- A rodless cylinder's 40 mm bore is slotted along its top, 838 mm long. This part closes the slot from inside, holds 8 bar, and reaches 15 mm into the cap at each end.
- Heights are above the bore axis. The slot is 7 mm wide. From its edge at 21.5 mm, a seat slopes down to 18.3 mm at 8 mm off centre and runs out into the bore.
- Grooves 0.5 mm deep in the slot's walls lie at 22.1 to 24.1 mm. A steel strip covers the slot at 27.3 mm.
- The piston's seal slides over the closed slot. Behind it, a 4 mm blade with a 2 mm nose presses the part 6.5 mm down within about 36 mm of length, and the piston lays it back.
- Up to 2 m/s, greased, -10 to 60 °C; it must stay up without pressure.
- 5,000 a year.

The shape is the same from end to end and must bend at every stroke, so it is an extruded TPU profile, cut to length.

Its underside has the bore's 20 mm radius, so the piston seal meets no flat. It is 15.6 mm wide in the 16 mm seat, and its wings thin out to almost nothing at the edges. Over the slot, 8 bar pushes it up with 0.8 × 7 = 5.6 N per millimetre, and the same pressure tightens the wings on their seats.

Two ribs 1.1 mm thick hold it up before there is air. Their beads stand 0.5 mm proud and sit 0.1 mm low in the grooves, so they stay sprung. The 4.8 mm between the ribs guides the blade and lets them close as they snap in. The middle is 1.2 mm thick.

Bent to R50, the rib tops, 3.7 mm above the underside, stretch by at most about 7%, which TPU takes elastically. Leakage at 60 °C must be tested.

CAD program (CadQuery, mm):

```python
"""Sealing band, drawn in place: z = 0 is the barrel's underside, with the bore's axis at AXIS_Z, and x = 0 is the middle of the blade that presses it down."""

import math
import cadquery as cq

BORE = 40
LENGTH = 900
AXIS_Z = 36.5  # the bore lies above the middle, so that a thick spine keeps the slot from spreading
SLIDE_X = -248
CAP_L = 31
BARREL_L = LENGTH - 2 * CAP_L
BORE_R = BORE / 2
BARREL_H = 64
SLOT_W = 7
SEAT_W, SEAT_TOP_Z = 16, 58  # sloping seats for the sealing band's wings; they run out into the bore without a step
BEAD = 0.5
BEAD_Z = 58.6
BAND_W, BAND_TOP, BAND_END = 15.6, 60.2, 15  # its wings run out to 0.05, flush with the bore
BEAD_GRIP = 0.1  # the ribs stay sprung by so much, and draw the wings against the seat before there is any air
BAND_GROOVE_W, BAND_GROOVE_Z = 4.8, 57.7  # between its two snap ribs
BAND_DIP, BAND_CORNERS, BAND_R = 6.5, (52, 74), 50  # the sealing band's way under the blade


def both_sides(half):
    """A whole outline from its right half, which is listed from the bottom up."""
    return [*half, *[(-y, z) for y, z in reversed(half) if y]]


def seat_z(y):
    """The height of the band's seat at y."""
    edge = AXIS_Z + math.sqrt(BORE_R**2 - (SEAT_W / 2) ** 2)
    return SEAT_TOP_Z + (edge - SEAT_TOP_Z) * (2 * y - SLOT_W) / (SEAT_W - SLOT_W)


def seat_outline(width, top, grip=0):
    """The right half of the seat that the barrel and the sealing band share, from the bore up to top."""
    y = SLOT_W / 2
    return [(width / 2, AXIS_Z), (width / 2, seat_z(width / 2)), (y, SEAT_TOP_Z), (y, BEAD_Z - grip), (y + BEAD, BEAD_Z + BEAD - grip), *top]


def band_way(z, step, corners, radius, ends):
    """The line in x and z along which a band runs: at z in the barrel, at z + step where it passes the blade."""
    inner, outer = corners
    slope = math.atan2(step, outer - inner)
    flat = radius * math.tan(abs(slope) / 2)  # from a corner to either end of its arc
    run, rise = flat * math.cos(slope), flat * math.sin(slope)
    return (
        cq.Workplane("XZ")
        .moveTo(ends[0], z)
        .lineTo(-outer - flat, z)
        .tangentArcPoint((flat + run, rise))
        .lineTo(-inner - run, z + step - rise)
        .tangentArcPoint((flat + run, rise))
        .lineTo(inner - flat, z + step)
        .tangentArcPoint((flat + run, -rise))
        .lineTo(outer - run, z + rise)
        .tangentArcPoint((flat + run, -rise))
        .lineTo(ends[1], z)
    )


def band_ends(beyond):
    return -BARREL_L / 2 - beyond - SLIDE_X, BARREL_L / 2 + beyond - SLIDE_X


def band_section():
    """Hollow underneath and feathered at its edges, so that it completes the bore; two ribs snap into the slot, and air presses its wings on their seats."""
    top = [(SLOT_W / 2 + BEAD, BAND_TOP - BEAD), (SLOT_W / 2, BAND_TOP)]
    outline = both_sides(seat_outline(BAND_W, top, BEAD_GRIP))
    y, z = BAND_GROOVE_W / 2, BAND_GROOVE_Z
    return (
        cq.Sketch()
        .polygon([*outline, outline[0]])
        .push([(0, AXIS_Z)])
        .circle(BORE_R, mode="s")
        .reset()
        .push([(0, (BAND_GROOVE_Z + BARREL_H) / 2)])
        .rect(BAND_GROOVE_W, BARREL_H - BAND_GROOVE_Z, mode="s")
        .reset()
        .vertices(cq.selectors.BoxSelector((-y - 0.1, z - 0.1, -1), (y + 0.1, z + 0.1, 1)))
        .fillet(0.4)
        .reset()
    )


ends = band_ends(BAND_END)
way = band_way(AXIS_Z + BORE_R, -BAND_DIP, BAND_CORNERS, BAND_R, ends)
band = cq.Workplane("YZ", origin=(ends[0], 0, 0)).placeSketch(band_section()).sweep(way)

result = band
```
